A servo that turns only 180 degrees must swing a sensor head through 360, and this gear sits on the head's neck to take the drive. The servo's acetal wheel has 40 teeth of module 0.5 and 20 degrees, 2.6 mm wide, on an axis 15 mm from the neck. The neck's end is an ABS seat 6 mm across and 3 mm long, with one flat 2.6 mm from its centre, entered from below. The gear must pass through an 11.4 mm hole, and transmits up to 32 mN m in dry outdoor use. We need 50,000 a year.

Doubling the servo's travel takes half the wheel's teeth: 20 of module 0.5. The pitch diameter is then 10 mm, which fits the 15 mm centres, and the 11 mm tip circle passes the hole.

I mould it in PA6. It runs well against acetal and, unlike acetal, takes adhesive well, which matters because it is bonded to the neck. The peak torque puts 32 / 5 = 6.4 N on a tooth. At the tip, 1.125 mm above a root 0.74 mm thick, that makes 6 x 6.4 x 1.125 / (2.6 x 0.74²) = 30 MPa over the wheel's 2.6 mm width; PA6 that has taken up moisture from the air yields at about 45 MPa. Sharp corners at the roots would raise the stress there and can start cracks: with a radius of only 0.02 mm, Dolan and Broghamer's factor for 20 degree teeth is 0.18 + (0.74 / 0.02)^0.15 x (0.74 / 1.125)^0.45 = 1.6, which makes 48 MPa. So the roots have a radius of 0.15 mm, which brings the factor down to 1.23 and the stress to 37 MPa. The wheel's tips stay 0.125 mm off the root circle and clear this radius.

The gear is 3 mm thick, the full length of the seat, so it needs no hub. The bore is 6.1 mm with a matching flat: the flat carries the torque, and the 0.1 mm is room for adhesive. That leaves 1.3 mm of plastic under the teeth. A chamfer at the upper end of the bore guides it onto the neck. The teeth are thinned for running play, so moulding errors don't jam the pair.

The model, in CadQuery:

```python
"""Turret pinion."""

import math
import cadquery as cq

NECK_SEAT_D = 6
NECK_FLAT = 2.6
MODULE = 0.5
PINION_TEETH = 20
BACKLASH = 0.18
GEAR_FACE = 3
TOOTH_ROOT_R = 0.15  # spares the teeth a sharp corner, and clears the wheel's tips


def polar(r, degrees):
    return r * math.cos(math.radians(degrees)), r * math.sin(math.radians(degrees))


def flatted(d, flat, height):
    """A shaft with one flat, toward +y."""
    x = math.sqrt((d / 2) ** 2 - flat**2)
    return cq.Workplane("XY").moveTo(-x, flat).threePointArc((0, -d / 2), (x, flat)).close().extrude(height)


def flare(mouth, d, size):
    """The lead-in of a bore, that runs down from mouth to d across."""
    return (
        cq.Workplane("XZ")
        .polyline([(0, mouth - size), (d / 2, mouth - size), (d / 2 + size, mouth), (0, mouth)])
        .close()
        .revolve(360, (0, 0), (0, 1))
    )


def involute_gear(teeth):
    """The outline of a spur gear of 20 degrees, with a tooth on +x."""
    pitch = MODULE * teeth / 2
    base, root, tip = pitch * math.cos(math.radians(20)), pitch - 1.25 * MODULE, pitch + MODULE

    def unroll(r):
        a = math.acos(min(base / r, 1))
        return math.degrees(math.tan(a) - a)

    def half(r):
        return 90 / teeth - math.degrees(BACKLASH / 4 / pitch) + unroll(pitch) - unroll(r)

    radii = (root, max(base, root + 0.2) + 0.15, tip)
    gear = cq.Workplane("XY").moveTo(*polar(root, -half(root)))
    for k in range(teeth):
        rising, falling = ([polar(r, 360 * k / teeth + way * half(r)) for r in radii] for way in (-1, 1))
        gear = gear.threePointArc(*rising[1:]).lineTo(*falling[-1]).threePointArc(falling[1], falling[0])
        if k < teeth - 1:
            gear = gear.lineTo(*polar(root, 360 * (k + 1) / teeth - half(root)))
    return gear.close()


pinion = (
    involute_gear(PINION_TEETH)
    .extrude(GEAR_FACE)
    .edges("|Z")
    .filter(lambda e: math.hypot(e.Center().x, e.Center().y) < MODULE * PINION_TEETH / 2)
    .fillet(TOOTH_ROOT_R)
    .cut(flatted(NECK_SEAT_D + 0.1, NECK_FLAT + 0.05, GEAR_FACE))
    .cut(flare(GEAR_FACE, NECK_SEAT_D - 0.2, size=0.45))
)

result = pinion
```
